We need the foot of a slim aerial mast on an underwater vehicle. Heights are from the flat top of the hollow plastic pedestal that it stands on.

- The pedestal's roof is 7.5 mm thick with a 16.6 mm hole. A solid pad lies 28 mm below its top.
- The mast is a laminate tube, 22 mm outside and 18 mm inside, whose lower end is 44 mm up.
- Inside it stands a rod aerial, 8 mm in diameter, its butt 30 mm up. A 4 mm lead leaves the butt downwards and has to come out towards the stern, above the pedestal.
- A person may push the mast sideways with 100 N, 377 mm up.

It lives in fresh and salt water, down to 50 m. Two are built each year.

A 100 N push 377 mm up makes 37.7 N m at the pedestal. The base is turned from 6061 bar in one piece, and painted. A 38 mm foot spreads the load on the plastic roof, and an M16 stud takes a lock nut from below. The stud is 27.5 mm long, which fills the nut yet clears the pad by 0.5 mm. If its 13.4 mm neck took the whole moment, it would see 160 MPa (37,700 / 236 mm³), under the alloy's yield of about 275 MPa.

Above the foot a cone narrows to the mast's 22 mm at 44 mm. A 17.9 mm spigot, 20 mm long, goes into the tube and is bonded there.

An 8.1 mm bore holds the aerial, which stands on a shoulder at 30 mm. From there a 6 mm bore leads down into a milled window, 7 mm wide and open to the stern, where the lead bends out and can be potted.

The part in FreeCAD (millimetres):

```python
"""Mast base."""

import FreeCAD as App
import Part
from FreeCAD import Vector

MAST_D = 22
MAST_WALL = 2
MAST_FOOT_D = 38
MAST_FOOT_H = 44
MAST_SPIGOT = 20
MAST_STUD = 16
MAST_STUD_LEN = 27.5
MAST_RELIEF = 3
ANTENNA_Z = 30
ANTENNA_D = 8
MAST_LEAD_Z, MAST_LEAD_D, MAST_WINDOW = 10, 6, (12, 7)  # the lead leaves the antenna's butt by a bore, and bends aft in a window that is then potted


def half(*points):
    """Half the section of a round piece, as radius and z."""
    corners = [Vector(r, 0, z) for r, z in points]
    return Part.Face(Part.makePolygon(corners + corners[:1]))


def plain(d, depth, z):
    return Part.makeCylinder(d / 2, depth + 1, Vector(0, 0, z - depth))


def mast_window():
    r = MAST_WINDOW[1] / 2
    x, low, high = -r, MAST_LEAD_Z, MAST_LEAD_Z + MAST_WINDOW[0]
    return Part.Face(Part.Wire([
        Part.LineSegment(Vector(x, r, low), Vector(x, r, high)).toShape(),
        Part.Arc(Vector(x, r, high), Vector(x, 0, high + r), Vector(x, -r, high)).toShape(),
        Part.LineSegment(Vector(x, -r, high), Vector(x, -r, low)).toShape(),
        Part.Arc(Vector(x, -r, low), Vector(x, 0, low - r), Vector(x, r, low)).toShape(),
    ]))


foot, stud, spigot, top = MAST_FOOT_D / 2, MAST_STUD / 2, MAST_D / 2 - MAST_WALL - 0.05, MAST_FOOT_H + MAST_SPIGOT
base = half((0, -MAST_STUD_LEN), (stud - 1.3, -MAST_STUD_LEN), (stud, 1.3 - MAST_STUD_LEN), (stud, -MAST_RELIEF), (stud - 1.3, -MAST_RELIEF),
            (stud - 1.3, 0), (foot, 0), (foot, 6), (MAST_D / 2, MAST_FOOT_H), (spigot, MAST_FOOT_H), (spigot, top - 1), (spigot - 1, top), (0, top))
base = base.revolve(Vector(0, 0, 0), Vector(0, 0, 1), 360)
base = base.cut(plain(ANTENNA_D + 0.1, top - ANTENNA_Z, top))
base = base.cut(plain(MAST_LEAD_D, ANTENNA_Z - MAST_LEAD_Z - MAST_WINDOW[0], ANTENNA_Z))
base = base.cut(mast_window().extrude(Vector(MAST_FOOT_D, 0, 0)))

result = base.removeSplitter()
Part.show(result)
```
